This screw turns gearbox rotation into a flap actuator's 30 mm stroke. Positions in mm from the thrust bearing's front face, plus towards the rod.

- 60 N push and pull, also held unpowered. Greased thread friction: 0.10 to 0.15.
- 1,110 rpm unloaded, stroke within 2.5 s; 27 N mm available.
- Bearing 623 (3 x 10 x 4, inner ring 5.2 outside) takes thrust both ways.
- Drive wheel: bore 2, at -7.45 to -6.25.
- Support holes: 3 at -6.05 to -5.25; 1.5 at -10.05 to -9.25. The motor pinion ends at -10.25.
- Another gear's teeth pass 0.97 from the axis, at -9.05 to -7.65.
- Nut: thread cut to suit, 5.5 long; its rear face travels from +1.2 to +34.2.
- Closed, the front end enters a 4 mm blind bore ending at +42.9.
- Damp air, -5 to +45 °C.
- 100,000 yearly.

Holding 60 N unpowered decides the thread. Friction of 0.10 holds up to atan(0.10 / cos 30°) = 6.6 degrees. A 6-32 UNC thread (3.505 x 0.794 mm) has 4.8 degrees, fits the 4 mm bore and makes the stroke in 30 / (1,110 x 0.794 / 60) = 2.0 s. At a friction of 0.15 it needs 23.5 of the 27 N mm.

The screw is headed in stainless 304 against the damp. Heading upsets the collar, the thread is rolled, and the gearbox end is turned.

In push, the 4.8 mm collar bears on the inner ring only. At 0.7 mm thick it stays 0.5 mm clear of the nut. In pull, a clip in a 2.3 mm groove takes over, and the groove's neck sees 60 / 4.15 = 14 MPa.

Behind the bearing come a 2.95 mm journal, a knurled 2.02 mm wheel seat and a 1.45 mm tail. A tail as thick as the seat would touch the passing gear teeth.

Full thread runs to +40.2 mm, just past the nut's thread at full stroke.

The model, in CadQuery:

```python
"""Lead screw. z = 0 is the shoulder that bears on the bearing; the wheel's seat is knurled."""

import cadquery as cq

RIB = 1.2
FIT = 0.05
PLAY = 0.1
MOTOR_X = 18
SEAT_D = 2
PRESS = 0.02
PLATE_T = 0.8
MIDDLE_AT = 2.5
FRONT_AT = 6.5
GEARBOX_L = FRONT_AT + PLATE_T
THREAD_D, LEAD, SCREW_END, POINT_D = 3.505, 0.794, 71.5, 2.5
JOURNAL_D, COLLAR_D, COLLAR_L, BLANK_D = 1.5, 4.8, 0.7, THREAD_D - 0.65 * LEAD
BEARING_BORE = 3
BEARING_W = 4
GLUE_GAP = 0.02
GROOVE_D = 2.3
GROOVE_W = 0.65
SCREW_X, SEAT_X, SHOULDER_X = MOTOR_X + MIDDLE_AT + PLAY, MOTOR_X + 5.1, MOTOR_X + 6.3
BULKHEAD_X = MOTOR_X + GEARBOX_L + FIT
BEARING_X = BULKHEAD_X + RIB


def turned(*outline):
    """A solid of revolution about z from (diameter, z) corners."""
    return (
        cq.Workplane("XZ")
        .polyline([(d / 2, z) for d, z in outline])
        .close()
        .revolve(360, (0, 0, 0), (0, 1, 0))
    )


shoulder = BEARING_X + BEARING_W
tip, seat, journal, end = (x - shoulder for x in (SCREW_X, SEAT_X, SHOULDER_X, SCREW_END))
groove = -BEARING_W - GROOVE_W

result = turned(
    (0, tip), (JOURNAL_D - FIT - 2 * PLAY, tip), (JOURNAL_D - FIT, tip + PLAY), (JOURNAL_D - FIT, seat), (SEAT_D + PRESS, seat), (SEAT_D + PRESS, journal),
    (BEARING_BORE - FIT, journal), (BEARING_BORE - FIT, groove), (GROOVE_D, groove), (GROOVE_D, -BEARING_W),
    (BEARING_BORE - GLUE_GAP, -BEARING_W), (BEARING_BORE - GLUE_GAP, 0), (COLLAR_D, 0), (COLLAR_D, COLLAR_L), (BLANK_D, COLLAR_L),
    (BLANK_D, COLLAR_L + LEAD / 2), (THREAD_D, COLLAR_L + LEAD), (THREAD_D, end - LEAD), (POINT_D, end), (0, end))
```
